- Job: keep rain that runs over a drone's top cover out of the parachute opening, and centre the loose cap over it.
- Datum: centre of the dome's rim, y to the rear, z up.
- Cover: its underside is an ellipsoid with half axes 152.2, 227.2 and 154.7, centred at z = -6; it is 1.35 thick. The part is bonded to it from below.
- Opening in the cover: D-shaped, front radius 55 about (0, -9), sides at x = ±55, straight rear edge at y = 50, rear corners 19.
- Cap: its skirt surrounds the opening. At z = 154 its inner face lies 0.35 outside the opening's outline, and wider below.
- Inside, the cover passes down over a can 97.8 across at (0, -6), with cord guides out to y = 47.7 and -59.7.
- The cap must lift straight off. No other load. Outdoors; 30 a year.

The part follows a D in plan and a double curve underneath, so I print it in PA12 powder; no sheet part would fit both without a tool.

An upstand 1.3 mm thick passes through the cover with a 0.15 mm glue gap and ends at z = 154. That is 8 to 16 mm above the cover's skin, depending on the place, so running water has to climb it. At its top it stands 0.5 mm inside the cap's skirt, which centres the cap and still lets it fly off. The top edge has a 0.5 mm chamfer as a lead-in.

Below, a flange of the same thickness reaches about 6 mm outward under the cover and follows its curve, for the bond. The inner face at y = 48.55 clears the rear cord guide by 0.85 mm.

CAD program (build123d, mm):

```python
"""Coaming. It stands up through the top cover inside the cap's skirt, turns the rain back and keys the cap."""

from functools import cache
from build123d import *

GLUE = 0.15  # bond line
LEAD_IN = 0.5
RIM_Z, EGG_DROP = 372, 6  # the egg's centre lies under the rim, which gives the dome its draft
EGG = (151.5, 226.5, 154)  # half axes
COVER_GAP = 0.7
CAP_W = 116
CAP_FRONT = -9
CAP_REAR = 53
CAP_CORNER = 22
CAP_OPENING = -3
COAMING_TOP, COAMING_T, COAMING_FLANGE = 526, 1.3, 3  # the upstand inside the cap's skirt


@cache
def egg(grow):
    """The dome's outer body, grown all round."""
    with BuildPart() as body:
        Sphere(1, rotation=(0, 90, 0))
        scale(by=100)
        scale(by=tuple((half + grow) / 100 for half in EGG))
    return Pos(0, 0, -EGG_DROP) * body.part


def cap_outline(grow=0):
    """The parachute cap's D in plan."""
    with BuildSketch() as outline:
        with Locations((0, CAP_FRONT)):
            Circle(CAP_W / 2 + grow)
            Rectangle(CAP_W + 2 * grow, CAP_REAR - CAP_FRONT + grow, align=(Align.CENTER, Align.MIN))
        fillet(outline.vertices().group_by(Axis.Y)[-1], CAP_CORNER + grow)
    return outline.sketch


with BuildPart() as flange:
    extrude(cap_outline(COAMING_FLANGE), amount=200)
    add(egg(COVER_GAP - GLUE), mode=Mode.INTERSECT)
with BuildPart() as coaming:
    extrude(cap_outline(CAP_OPENING - GLUE), amount=COAMING_TOP - RIM_Z)
    chamfer(coaming.edges().group_by(Axis.Z)[-1], LEAD_IN)
    add(flange.part)
    extrude(cap_outline(CAP_OPENING - GLUE - COAMING_T), amount=200, mode=Mode.SUBTRACT)
    add(egg(COVER_GAP - GLUE - COAMING_T), mode=Mode.SUBTRACT)

result = coaming.part
```
